This part forms floor and side walls of a dredging robot's sealed valve body, which stands between brackets 436 mm apart and bears 1 bar from outside; 60 a year. From the deck's top, the centre line and the rear wall's outer face, the lid flange (416 wide, 15 thick) lies 280 up and runs 461 forward; the front wall stands 470 forward up to 180, where the nose juts to 557, rises to 221 and slopes back to 483 at 295 up; nose, front and rear wall are of 4.76 sheet, with 5 inside radii at their folds. Screws and fittings, given forward then up: deck M8 at 40 and 430, 180 off centre; manifold M8 at 177 and 288, on the centre line; M24 unions at 377 (80, 125 right) and 363 (125, 172 left); both walls M6 at 247/253, 263/253; right wall M6 at 67/169, 187/169, 501/217, 517/217, 413/23 and an M20 gland at 327/127.

Every seam of this body is a possible leak. Folding floor and both walls from one sheet removes the two long corner welds, and leaves only the ends and the top to close.

The sheet is 6.35 mm S235, laser-cut with its holes and folded to a U 424 mm wide with 8 mm inside radii. Only the M6 hole at 413/23 waits: its edge lies 5.7 mm from the bend, less than the sheet's thickness, and folding would pull it oval, so it is drilled and tapped afterwards. The floor is the largest flat: 411 x 460 mm, held at its edges, sees about 0.35 x 0.1 x 411² / 6.35² = 150 MPa at 1 bar, against a yield of 235.

- The wall tops are cut 15 mm lower under the flange, so that it rests on them.
- The walls run forward in the nose's profile and close its sides, so the nose's front and top need only one folded sheet between them.
- Floor and walls pass the front wall's face by 5 mm, which leaves a ledge for its weld.
- Cut edges are broken by 0.3 mm for hands and paint.

The part in CadQuery (millimetres):

```python
"""Tub. z is up, -y forward and x to the left; the deck's top lies at z = 245, the rear wall's outer face at y = 595."""

import cadquery as cq

SHEET = 4.76
PLATE = 6.35
SHEET_BEND = 5
PLATE_BEND = 8
EDGE_BREAK = 0.3  # on those cut edges of long pieces that a hand meets; short pieces are tumbled
CLEAR = {3: 3.4, 4: 4.5, 5: 5.5, 6: 6.6, 8: 9, 10: 11, 16: 16.5}
RIGHT = -1
SIDES = (RIGHT, 1)
DECK_Z = 245
TAIL_Y = 595
BODY_HALF = 212
BODY_FRONT = 125
LID_Z = 545
LID_FRONT = 142
FLANGE = 15
RIM_Z = LID_Z - SHEET
FLANGE_FRONT = LID_FRONT - 8  # the nose is butt-welded flush to this edge, and the bead stays clear of the lid
WALL_Z = RIM_Z - FLANGE
BODY_BOLTS = [(s * 180, y) for s in SIDES for y in (165, 555)]
NOSE_BROW, NOSE_TIP, NOSE_CHIN = 112, 38, 425
NOSE_LIP_Z = RIM_Z - (NOSE_BROW - NOSE_TIP)
FLOOR_UNIONS = [(-80, 218), (-125, 218), (125, 232), (172, 232)]
BOX_Y = 468
BOX_Z = 304
BOX_SCREWS = [(BOX_Y + s * 60, BOX_Z + 110) for s in SIDES]
LEAD_Y, LEAD_Z = 268, 372
BILGE_SCREW = (182, 268)
LAMP_Z = 468
PIPE_Z = 530
CLAMP_Y = 340
CLAMP_DROP = 32
PAD_PITCH = 16
CLAMP_PAD, LAMP_PAD = (CLAMP_Y, PIPE_Z - CLAMP_DROP), (86, LAMP_Z - 6)
CLAMP_SCREWS, LAMP_WALL_SCREWS = ([(y + s * PAD_PITCH / 2, z) for s in SIDES] for y, z in (CLAMP_PAD, LAMP_PAD))
MANIFOLD_Y = 375
MANIFOLD_BOLTS = [(0, -68), (0, 43)]


def channel(half, bottom, radius):
    """A block as long as the tub, with its two lower long edges rounded."""
    return (
        cq.Workplane("XY", origin=(0, 0, bottom))
        .box(2 * half, TAIL_Y, RIM_Z - bottom, centered=(True, False, False))
        .edges("|Y and <Z")
        .fillet(radius)
    )


def side_profile():
    """The tub's outline seen from the side, as a block wider than the tub."""
    outside = SHEET + SHEET_BEND
    front = BODY_FRONT - 5
    return (
        cq.Workplane("YZ", origin=(-BODY_HALF - 1, 0, 0))
        .polyline([
            (front, DECK_Z), (TAIL_Y, DECK_Z), (TAIL_Y, WALL_Z), (FLANGE_FRONT, WALL_Z), (FLANGE_FRONT, RIM_Z),
            (NOSE_BROW, RIM_Z), (NOSE_TIP, NOSE_LIP_Z), (NOSE_TIP, NOSE_CHIN), (front, NOSE_CHIN),
        ])
        .close()
        .extrude(2 * (BODY_HALF + 1))
        .edges(cq.selectors.NearestToPointSelector((0, NOSE_BROW, RIM_Z)))
        .fillet(outside)
        .edges(cq.selectors.NearestToPointSelector((0, NOSE_TIP, NOSE_LIP_Z)))
        .fillet(outside)
        .edges(cq.selectors.NearestToPointSelector((0, front, NOSE_CHIN)))
        .fillet(SHEET_BEND)
    )


def on_cut_face(edge):
    """True for the long edges of the cut faces, not for those through the plate or along the bends."""
    bend_length = TAIL_Y - (BODY_FRONT - 5)
    return all(abs(edge.Length() - length) > 1e-3 for length in (PLATE, bend_length))


def discs(plane, points, d, depth):
    return plane.pushPoints(points).circle(d / 2).extrude(depth)


floor = cq.Workplane("XY", origin=(0, 0, DECK_Z))
wall = cq.Workplane("YZ", origin=(RIGHT * BODY_HALF, 0, 0))

result = (
    channel(BODY_HALF, DECK_Z, PLATE_BEND + PLATE)
    .cut(channel(BODY_HALF - PLATE, DECK_Z + PLATE, PLATE_BEND))
    .intersect(side_profile())
    .edges()
    .filter(on_cut_face)
    .chamfer(EDGE_BREAK)
    .cut(discs(floor, BODY_BOLTS + [(x, MANIFOLD_Y + y) for x, y in MANIFOLD_BOLTS], CLEAR[8], PLATE))
    .cut(discs(floor, FLOOR_UNIONS, 24.5, PLATE))
    .cut(discs(wall, CLAMP_SCREWS, CLEAR[6], 2 * BODY_HALF))
    .cut(discs(wall, BOX_SCREWS + LAMP_WALL_SCREWS, CLEAR[6], PLATE))
    .cut(discs(wall, [(LEAD_Y, LEAD_Z)], 20, PLATE))
    .cut(discs(wall, [BILGE_SCREW], 6, PLATE))
)
```
